Motor power enters a hobbing machine's gear case on this shaft, which shares it between hob and table. Distances start at the front bearing's inner face.
- Speed gear at 857 to 885: splined bore ISO 14, 6 × 26 × 30, centred by its flanks. At the motor's full 7.5 kW it brings 112 N m at 638 rpm with the pair of 54 and 46 teeth, and 323 N m at 222 rpm with the slowest pair, 29 and 71.
- Index gear at −75 to −103: 30 mm bore, 8 mm key. It takes about 17 N m.
- Mitre gear to the hob, its hub at 0 to 40: 40 mm bore, 12 mm key.
- Ball bearings 35 × 72 × 17 mm at −17 to 0 and 740 to 757. Lip seals for 35 mm run at −32, 771 and 848.
- Operators change the two outer gears for each job. Shut doors stand at −129 and 913.
- The shaft is pushed in from the speed gear's side, through the mitre gear already in the case.
- 30 a year.

Everything on this shaft fits from its ends, so the diameters fall outward from a 40 mm middle: 35 mm for bearings and seals, 30 mm for the change gears, then M24 × 1.5 threads. The front end therefore passes through the mitre gear's 40 mm bore. The shoulders at 0 and 740 locate the bearings.

Each change gear seat is 27 mm long for a 28 mm gear, so the nut's washer clamps the gear and not the shaft. One nut then frees each gear with the bearings untouched. The ends, at −121 and 903, clear the doors.

On the splined seat only the ribs' flanks touch the gear; the root is cut down to 24.8 mm. A 24.6 mm groove at the shoulder lets the spline cutter run out. It is the weakest section under torque: with the slowest pair, 16 × 323 / (π × 0.0246³) = 110 MPa in torsion.

C45 carries that: normalised, it yields at about 305 MPa in tension and so at 176 MPa in shear, 1.6 times as much. The 1,024 mm shaft is turned between centres, its splines and key seats are milled, and its seats are ground.

The model, in FreeCAD:

```python
"""Cross shaft, along z toward the speed gear; the front bearing's inner face is at z = -535."""

import FreeCAD as App
import Part
from FreeCAD import Vector

DRIVE_Y = -435  # apex of the mitre gear, from which HUB_KEY is measured
CASE_Y = (-690, 230)
FAR_Y = CASE_Y[1]
WALL = 25
FRONT_WALL = -560
PARTITION = (304, 316)
GEAR_W, GEAR_GAP = 28, 20
SHAFT_D = 40
JOURNAL_D = 35
STUB_D = 30
STUB_THREAD = 24
STUB_THREAD_L = 15
STUB_SPLINE = (6, 26, 30, 6)
KEYS = {30: (8, 7, 4, 3.3), 40: (12, 8, 5, 3.3)}  # DIN 6885: wide, high, deep in shaft and in hub
SLIP = 0.02
HUB_SEAT, STUB_SEAT = SHAFT_D - SLIP, STUB_D - SLIP
X, Z = Vector(1, 0, 0), Vector(0, 0, 1)


def stepped(start, steps, edge=1, lead=0.5):
    """Diameters (d, up to z) from start on, with a chamfer at both ends and a lead-in at each shoulder."""
    points = []
    for k, (d, end) in enumerate(steps):
        begin = steps[k - 1][1] if k else start
        first = edge if k == 0 else lead * (steps[k - 1][0] < d)
        last = edge if k == len(steps) - 1 else lead * (steps[k + 1][0] < d)
        points += [(d / 2 - first, begin), (d / 2, begin + first), (d / 2, end - last), (d / 2 - last, end)]
    points = list(dict.fromkeys([(0, start), *points, (0, steps[-1][1])]))
    profile = Part.makePolygon([Vector(0, r, z) for r, z in points + points[:1]])
    return Part.Face(profile).revolve(Vector(0, 0, 0), Z, 360)


def key_seat(d, z, long):
    wide, high, deep, _ = KEYS[d]
    x, side, straight = d / 2 - deep, wide / 2, (long - wide) / 2
    a, b = Vector(x, side, z - straight), Vector(x, side, z + straight)
    c, e = Vector(x, -side, z + straight), Vector(x, -side, z - straight)
    seat = Part.Wire([
        Part.LineSegment(a, b).toShape(),
        Part.Arc(b, Vector(x, 0, z + long / 2), c).toShape(),
        Part.LineSegment(c, e).toShape(),
        Part.Arc(e, Vector(x, 0, z - long / 2), a).toShape(),
    ])
    return Part.Face(seat).extrude(X * high)


OUTER_GEARS = FRONT_WALL - GEAR_GAP - GEAR_W - 2
SPEED_GEARS_Y = PARTITION[1] + 6
HUB_KEY = 81


def spline_stub(shoulder):
    """Cuts a change gear's seat down to its ribs, which centre the gear by their flanks; the cutter runs out in a groove at the shoulder."""
    ribs, root, outside, wide = STUB_SPLINE
    begin, long = shoulder + 3, GEAR_W - 3
    waste = Part.makeCylinder(STUB_D / 2 + 1, GEAR_W, Vector(0, 0, shoulder))
    waste = waste.cut(Part.makeCylinder((root - 1.4) / 2, GEAR_W, Vector(0, 0, shoulder)))
    waste = waste.cut(Part.makeCylinder((root - 1.2) / 2, long, Vector(0, 0, begin)))
    rib = Part.makeBox(outside / 2, wide, long, Vector(outside / 4, -wide / 2, begin))
    for k in range(ribs):
        waste = waste.cut(rib.rotated(Vector(0, 0, 0), Z, k * 360 / ribs))
    return waste


def stub_before(face):
    """Start and steps of a change gear's seat whose shoulder is at face and whose thread and relief lie before it."""
    return face - GEAR_W - 3 - STUB_THREAD_L, [(STUB_THREAD, face - GEAR_W - 3), (STUB_THREAD - 2.3, face - GEAR_W + 1), (STUB_SEAT, face)]


def stub_after(face):
    return [(STUB_SEAT, face + GEAR_W - 1), (STUB_THREAD - 2.3, face + GEAR_W + 3), (STUB_THREAD, face + GEAR_W + 3 + STUB_THREAD_L)]


start, stub = stub_before(OUTER_GEARS)
shaft = stepped(start, [*stub, (JOURNAL_D, FRONT_WALL + WALL), (HUB_SEAT, FAR_Y - WALL), (JOURNAL_D, SPEED_GEARS_Y), *stub_after(SPEED_GEARS_Y)])
shaft = shaft.cut(key_seat(STUB_D, OUTER_GEARS - GEAR_W / 2, 22))
shaft = shaft.cut(spline_stub(SPEED_GEARS_Y))
shaft = shaft.cut(key_seat(SHAFT_D, DRIVE_Y - HUB_KEY, 36))

result = shaft.removeSplitter()
Part.show(result)
```
